- The visible waist of a robot. It closes the view between the skirt's collar and the chest's hem, and carries no load but its own weight.
- Heights are from the top of the level plate on which it stands; x is sideways, y fore and aft, in mm.
- Fixing points: M5 threads under the plate at x = ±95, y = ±10.
- Two mast pillars stand through it, reaching to x = ±70 and y = ±20, with a cable loom between them. It is lowered over them from above.
- Other screw heads, 8 across, stand on the plate at x = ±40, y = ±110 and must stay reachable.
- The chest's hem is 222 high at the flanks and lower in front and behind. Inside, the chest leaves 133 to each side and about 130 in front.
- A boom, 50 wide, runs forward from the pillars over the rim. Its underside is 239 high.
- Gloss white, indoors.
- 150 a year.

A deep, open cup with a visible outside and almost no load suits vacuum forming. It is white-painted ABS, 2.5 mm thick as formed. The cup is deeper than it is wide from front to back, so the hot sheet is blown into a bubble before the tool rises into it. In a frame 410 × 370 the sheet stretches to about 2.1 times its area, so it starts at 5 mm and ends at about 2.4 on average.

- The height is 234, so its rim ends 12 above the highest part of the chest's hem and stays hidden. It passes 5 under the boom.
- It is an oval, 239 × 197 at the floor and 260 × 218 at the rim. The widening gives about 2.6° of draft, so the shell leaves its tool. The rim still clears the chest's flanks by about 3 mm.
- At the floor its half depth is 98.5, which leaves the screws at y = ±110 outside it and within reach.
- The floor's edge is rounded 5.5 outside, which is a 3 mm tool radius plus the wall.
- The floor is routed open, 164 × 130, to pass pillars and loom. About 10 mm is left between the opening and the four 5.5 holes for the M5 screws.

The part in CadQuery (millimetres):

```python
"""Waist. Here z counts from the ground: the top of the plate on which it stands is at z = 778."""

import math
import cadquery as cq

CLEAR = {3: 3.4, 4: 4.5, 5: 5.5, 6: 6.6}  # clearance holes
THIN_WALL = 2.5
TOOL_R = 3
SKIRT_FULL = 2.6  # 2 is an ellipse, 6 nearly a rectangle
PILLAR_X = 60
PILLAR_CELL = 20
PILLAR_FACE = PILLAR_X + PILLAR_CELL / 2
ANGLE_HOLE = 25
WAIST_PLATE_Z = 775
WAIST_PLATE_T = 3
WAIST_ROWS = [(WAIST_PLATE_Z + WAIST_PLATE_T, 119.5, 98.5), (1012, 130, 109)]
WAIST_OPENING = (164, 130, 30)


def steps(first, last, count):
    return [first + (last - first) * k / (count - 1) for k in range(count)]


def through(rows, s):
    """The values at s on straight lines through two rows (s, values ...)."""
    low, high = rows
    t = (s - low[0]) / (high[0] - low[0])
    return [a + t * (b - a) for a, b in zip(low[1:], high[1:])]


def oval(a, b, full, turn):
    """The point at that turn on an oval of half width a and half depth b."""
    c, s = math.cos(math.radians(turn)), math.sin(math.radians(turn))
    k = (abs(c) ** full + abs(s) ** full) ** (1 / full)
    return a * c / k, b * s / k


def sunk(surface, row, turn, depth):
    """The point that lies depth under a surface, whose rows rise and whose turns run anticlockwise."""
    if not depth:
        return surface(row, turn)
    normal = (surface(row, turn + 0.5) - surface(row, turn - 0.5)).cross(surface(row + 0.2, turn) - surface(row - 0.2, turn))
    return surface(row, turn) - normal.normalized() * depth


def ring(points):
    """A closed section through points, which end where they began."""
    edge = cq.Edge.makeSpline(points[:-1], periodic=True, parameters=list(range(len(points))))
    return cq.Wire.assembleEdges([edge])


def waist_point(z, turn):
    return cq.Vector(*oval(*through(WAIST_ROWS, z), SKIRT_FULL, turn), z)


def waist_skin(depth=0):
    """It is rounded at its floor."""
    r, floor, top = TOOL_R + THIN_WALL, WAIST_ROWS[0][0], WAIST_ROWS[1][0]

    def row(z, inset):
        points = [sunk(waist_point, z, turn, inset) for turn in steps(90, 450, 49)]
        return ring([cq.Vector(p.x, p.y, z) for p in points])

    rows = [row(floor + r - (r - depth) * math.cos(a), r - (r - depth) * math.sin(a)) for a in steps(0, math.pi / 2, 5)]
    rows.append(row(top, depth))
    lofts = [cq.Solid.makeLoft(rows[:-1]), cq.Solid.makeLoft(rows[-2:], True)]
    sides = [face for loft in lofts for face in loft.Faces() if face.geomType() != "PLANE"]
    ends = [cq.Face.makeFromWires(rows[0]), cq.Face.makeFromWires(rows[-1])]
    return cq.Solid.makeSolid(cq.Shell.makeShell(sides + ends)).fix()


width, depth, corner = WAIST_OPENING
plate = cq.Workplane("XY", origin=(0, 0, WAIST_PLATE_Z))
opening = plate.rect(width, depth).extrude(20).edges("|Z").fillet(corner)
holes = (
    cq.Workplane("XY", origin=(0, 0, WAIST_PLATE_Z))
    .rarray(2 * (PILLAR_FACE + ANGLE_HOLE), PILLAR_CELL, 2, 2)
    .circle(CLEAR[5] / 2)
    .extrude(20)
)

result = (
    cq.Workplane(obj=waist_skin())
    .cut(cq.Workplane(obj=waist_skin(THIN_WALL)))
    .cut(opening)
    .cut(holes)
)
```
